Loose sheets on a music desk need a light finger to hold them, one at each side; this is the right-hand one. It turns on a 3.1 mm rivet at the ledge's outer end, seated 1.2 mm in front of the ledge's face. From that rivet, the page's edge lies 4.5 mm inward. In use the finger stands about 65° up from the ledge and leans over the page; stowed, it lies inward along the ledge, whose top edge is 6.5 mm above the rivet. It should press with no more than a few tenths of a newton, and must not tear paper, prick fingers or rust in a damp cupboard. 100,000 a year are needed.

A light, springy touch without a separate spring suggests plain wire: 1.2 mm stainless 301, shaped on a wire former.

The eye is bent to a radius of 2.4 mm at the wire's centre, so its 3.6 mm inside passes the rivet and its inner radius stays at 1.5 wire diameters.

The finger is about 115 mm long. At 65° it reaches 49 mm inward, some 44 mm onto the page. Its stiffness there is 3 × 190,000 × 0.102 / 115³ = 0.04 N per mm, so the 4.9 mm of lift worked out below gives about 0.2 N. That steadies loose sheets but will not hold a stiff book open.

From 80 mm out, the wire dips by 10°, which takes the tip back about 6 mm towards the page. A dip of 2° would only bring it level with the ledge's face: a loose sheet would lift it by some 0.1 mm and hardly be pressed at all. At 10° the tip, let go, springs 35 × (sin 10° − sin 2°) = 4.9 mm further back, so it presses on a sheet at the ledge's face with 4.9 × 0.04 = 0.2 N. To stow the wire, a finger lifts the sprung tip over the ledge's top edge. The tip ends in a loop of 2.6 mm radius, so no cut end meets paper or fingers. Stowed, the wire lies below the ledge's top edge.

CAD program (OpenSCAD, mm):

```openscad
// Right page wire.

$fn = 96;

WIRE_D = 1.2;
WIRE_L = 112;
EYE_R = 2.4;
LOOP_R = 2.6;
EYE_TURN = 285;
WIRE_KNEE = 80;
WIRE_DIP = 10;  // the dip as formed, which presses the tip onto the ledge or the page
WIRE_BEND_R = 10;

eps = 0.01;

setback = WIRE_BEND_R * tan(WIRE_DIP / 2);

// wire bent about the z axis, counterclockwise from the x axis
module bend(r, angle) {
    rotate_extrude(angle = angle)
        translate([r, 0])
            circle(d = WIRE_D);
}

// wire along -x from the origin, run into its neighbours at both ends
module straight(length) {
    translate([eps, 0, 0])
        rotate([0, -90, 0])
            cylinder(d = WIRE_D, h = length + 2 * eps);
}

union() {
    // eye, from its free end round to the straight wire
    rotate(90 - EYE_TURN)
        bend(EYE_R, EYE_TURN);

    translate([0, EYE_R, 0])
        straight(WIRE_KNEE - setback);

    // bend at the knee
    translate([setback - WIRE_KNEE, EYE_R, -WIRE_BEND_R])
        rotate([90, 0, 0])
            rotate(90)
                bend(WIRE_BEND_R, WIRE_DIP);

    translate([-WIRE_KNEE, EYE_R, 0])
        rotate([0, -WIRE_DIP, 0]) {
            translate([-setback, 0, 0])
                straight(WIRE_L - WIRE_KNEE - setback);

            // loop at the tip
            translate([WIRE_KNEE - WIRE_L, -LOOP_R, 0])
                rotate(90)
                    bend(LOOP_R, EYE_TURN);
        }
}
```
